A track sprocket is pushed onto a 30 mm shaft against a shoulder and must be kept there. Design the disc that holds it on from outside.

The sprocket's hub ends in a flat face 60 mm across, with the 30 mm bore and an open keyway that reaches 18.3 from the centre. The shaft ends 0.5 inside that face and has an M10 thread in its middle, 20 deep. The screw is an M10 × 25 with a 90 degree countersunk head, 22.4 across; it should not stand out, because stones and kerbs pass close by.

In a skidding turn the sprocket may push outward with 1.3 kN. Fit for mud and rain, 400 a year.

The disc presses on the hub and not on the shaft, since the shaft ends 0.5 mm short. The screw therefore clamps the sprocket hard against its shoulder.

I make it 60 mm across, the whole flat of the hub, so it also closes the keyway against mud. It is turned from S235 in one chucking and painted.

At 9 mm thick, the countersink takes 5.7 and leaves 3.3 of plain 11 mm hole below it, so the head lies flush without cutting through. Of the 25 mm screw, about 15.5 then reach into the shaft, one and a half diameters of thread and short of its end. The outer edge has a 1.5 mm chamfer, which gives stones less to catch.

CAD program (CadQuery, mm):

```python
"""End washer."""

import cadquery as cq

CLEAR = {3: 3.4, 4: 4.5, 5: 5.5, 6: 6.6, 8: 9, 10: 11}  # clearance holes by thread
END_WASHER_D, END_WASHER_T, END_WASHER_EDGE, END_SCREW, CSK_D = 60, 9, 1.5, 10, 22.4

result = (
    cq.Workplane("XY")
    .circle(END_WASHER_D / 2)
    .extrude(END_WASHER_T)
    .faces(">Z")
    .chamfer(END_WASHER_EDGE)
    .faces(">Z")
    .workplane()
    .cskHole(CLEAR[END_SCREW], CSK_D, 90)
)
```
